Design the silver lid of a small camera head on a toy tank. It closes the head and holds its hinge together. Measure from the ground, midway between the axles, with y to the tail.

The domed top is 61 mm up at the nose end (y = -21) and 59 mm at y = 6, and up to 38 mm wide. It sits on the head's wall and ends at a slope of 38 degrees through y = 10.5, z = 41.6, from which it stays clear.

Two 2 mm hinge pins lie in notches that are open upward: one at y = -6.9, z = 42.8, free from above between x = 5.5 and 13 on each side, the other at y = -2.9, z = 48.8, free up to x = 8. A push on the raised head can press either pin upward with up to 10 N. Both must turn.

A torsion spring sits on the second pin. Its leg, at x = 4.1, points to the nose and must be held down at z = 51.6, some 4 mm ahead of the pin.

Two 1.7 x 6 mm screws come up at x = ±13.3, y = 3, from z = 46.7, through sockets for 3.6 mm bosses at z = 48. Yearly number: 100,000.

The lid does four jobs from above: it covers, keeps two pins down, winds a spring and takes two screws. All four point downward, so one ABS moulding with a straight pull can do them. It is painted silver, with a 1.5 mm wall and a 1.1 mm rolled edge.

Over each pin a pair of ribs stops 0.06 mm short, so the pins turn freely but can't climb out of their notches. The 10 N on a pin is shared by two ribs at least 1 mm thick, which is little. The longer pair hangs almost 15 mm down, and with draft its roots reach 1.4 mm. That is close to the wall's own thickness, so a faint sink mark may show in the paint.

A fifth rib ends at z = 51.6 and presses the spring's leg down as the lid closes, so nobody has to wind it by hand.

The screw bosses are 3.6 mm across and each stands on a rib. Their pilot holes are 8.4 mm deep, far past the screw's end, which keeps plastic from massing under the roof.

The part in CadQuery (millimetres):

```python
"""Head cap."""

import math
import cadquery as cq

WALL = 1.5
RIB = 1.1
DRAFT = 0.7
SMALL_PILOT = 1.35
SMALL_BOSS = 3.6
WELL_Z = 41.6
TURRET = [((0, -28.7, 46), (0, -20.7, 60)), ((8.4, -26.7, 46), (7.1, -19.4, 59.7)), ((15.5, -20.6, 46), (13, -14.7, 59)), ((19.9, -11, 46), (17.1, -6.5, 57.5)),
          ((21.4, 1, 46), (19, 3, 55.5)), ((21.7, 13, 42), (19.1, 14, 53)), ((19.5, 25, 41), (17.6, 25, 50)), ((15.7, 36, 39), (14.6, 36, 44.5)),
          ((10.6, 46, 36), (10, 45.7, 39)), ((4.8, 54.4, 32), (4.7, 54, 34)), ((0, 56.8, 31), (0, 56.4, 33))]
ROOF_LINE = [(-36, 60.6), (-22, 60.9), (-8, 60.4), (6, 58.8), (24, 54.1), (38, 46.8), (48, 40), (57, 32.6), (66, 23)]
ROOF_CROWN, ROOF_EDGE = 2.2, 1.1
RAMP_Y = 10.5
RAMP_ANGLE = 38
RAMP_GAP = 0.4
HEAD_SCREW = (13.3, 3)
HEAD_SCREW_Z = 48
ARM_PIVOT = (25.5, 36.5)
ARM_LENGTH = 33
ARM_REST = 11
LINK_OFFSET = (4, 6)
PIVOT_PIN = 2
PIVOT_PLAY = 0.06
COIL_WIRE = 0.4
COIL_R = 2.6
COIL_X = 2.25
COIL_RIB = 4.5


def toward(start, length, angle):
    return start[0] + length * math.cos(math.radians(angle)), start[1] + length * math.sin(math.radians(angle))


HEAD_PIVOT = toward(ARM_PIVOT, ARM_LENGTH, 180 - ARM_REST)
LINK_TIP = (HEAD_PIVOT[0] + LINK_OFFSET[0], HEAD_PIVOT[1] + LINK_OFFSET[1])


def post(at, tip, root, d):
    """An upright drafted round at (x, y)."""
    height = root - tip
    more = height * math.tan(math.radians(DRAFT))
    return cq.Workplane(obj=cq.Solid.makeCone(d / 2, d / 2 + more, height, cq.Vector(*at, tip)))


def pilot(at, mouth, floor, d):
    """An upright drafted hole for a tapping screw."""
    depth = floor - mouth
    return cq.Workplane(obj=cq.Solid.makeCone((d + 0.06) / 2, (d + 0.06 - 0.02 * depth) / 2, depth, cq.Vector(*at, mouth)))


def fin(x, y, tip, root, draft=DRAFT):
    """An upright drafted rib between pairs of limits, which hold at its tip."""
    width, length = abs(x[1] - x[0]), abs(y[1] - y[0])
    more = (root - tip) * math.tan(math.radians(draft))
    return (
        cq.Workplane("XY", origin=(sum(x) / 2, sum(y) / 2, tip))
        .rect(width, length)
        .workplane(offset=root - tip)
        .rect(width + 2 * more, length + 2 * more)
        .loft(ruled=True)
    )


def both(*places):
    """Places on the left, and their mirror images on the right."""
    return [(side * x, *rest) for x, *rest in places for side in (1, -1)]


def lengths(points):
    run = [0.0]
    for a, b in zip(points, points[1:]):
        run.append(run[-1] + math.dist(a, b))
    return run


def turret_ring(z):
    """The turret's outline at height z."""
    points = []
    for foot, edge in TURRET:
        t = (z - foot[2]) / (edge[2] - foot[2])
        points.append((foot[0] + (edge[0] - foot[0]) * t, foot[1] + (edge[1] - foot[1]) * t))
    points += [(-x, y) for x, y in points[-2:0:-1]]
    start = len(TURRET) - 1
    steps = [float(k) for k in range(len(points) + 1)]
    return (
        cq.Workplane("XY", origin=(0, 0, z))
        .spline(points[start:] + points[:start], periodic=True, parameters=steps, makeWire=True)
        .val()
    )


def turret():
    """The leaning wall round the head and the fairing."""
    return cq.Workplane(obj=cq.Solid.makeLoft([turret_ring(z) for z in (27, 63)], True))


def roof(drop=0.0):
    """All that lies under the turret's domed top."""
    sections = []
    for x in (-32, 0, 32):
        points = [(y, z - drop - ROOF_CROWN * (x / 19) ** 2) for y, z in ROOF_LINE]
        sections.append(
            cq.Workplane("YZ", origin=(x, 0, 0))
            .spline(points, parameters=lengths(ROOF_LINE))
            .lineTo(points[-1][0], 10)
            .lineTo(points[0][0], 10)
            .close()
            .val()
        )
    return cq.Workplane(obj=cq.Solid.makeLoft(sections))


def turret_body():
    """Head and fairing as one, with the roof's rolled edge."""
    return turret().intersect(roof()).faces(">Z").edges().fillet(ROOF_EDGE)


def behind_ramp(gap=0.0):
    """All that lies behind and under the sloping joint."""
    return (
        cq.Workplane("XY")
        .box(120, 180, 70 - gap, centered=(True, True, False))
        .translate((0, 0, -70))
        .rotate((0, 0, 0), (1, 0, 0), RAMP_ANGLE)
        .translate((0, RAMP_Y, WELL_Z))
    )


cap = turret_body().cut(roof(WALL)).cut(behind_ramp(-RAMP_GAP))
for side in (1, -1):  # ribs that keep the two hinge pins in their seats
    x = (side * 6.9, side * 8)
    cap = cap.union(fin(x, (HEAD_PIVOT[0] - 2, HEAD_PIVOT[0] + 0.9), HEAD_PIVOT[1] + PIVOT_PIN / 2 + PIVOT_PLAY, 62, 0.55).intersect(roof(WALL / 2)))
    cap = cap.union(fin((side * 6.95, side * 7.95), (HEAD_PIVOT[0], LINK_TIP[0] + 1.8), LINK_TIP[1] + PIVOT_PIN / 2 + PIVOT_PLAY, 62, 0.55).intersect(roof(WALL / 2 + 0.1)))
y = LINK_TIP[0] - COIL_RIB  # the rib that winds the head's spring up as the cap goes on
cap = cap.union(fin((COIL_X + 0.7, 7.2), (y, y + RIB), LINK_TIP[1] + COIL_R + COIL_WIRE / 2, 62, 0.55).intersect(roof(WALL / 2 + 0.2)))
for x, y in both(HEAD_SCREW):  # screw bosses, each on a rib
    cap = cap.union(post((x, y), HEAD_SCREW_Z, 62, SMALL_BOSS).intersect(roof(WALL / 2)))
    cap = cap.union(fin((x - 0.5, x + 0.5), (y - 8, y + 8), HEAD_SCREW_Z + 1.3, 62, 0.55).intersect(roof(WALL / 2 + 0.1)))
    cap = cap.cut(pilot((x, y), HEAD_SCREW_Z, HEAD_SCREW_Z + 8.4, SMALL_PILOT))

result = cap
```
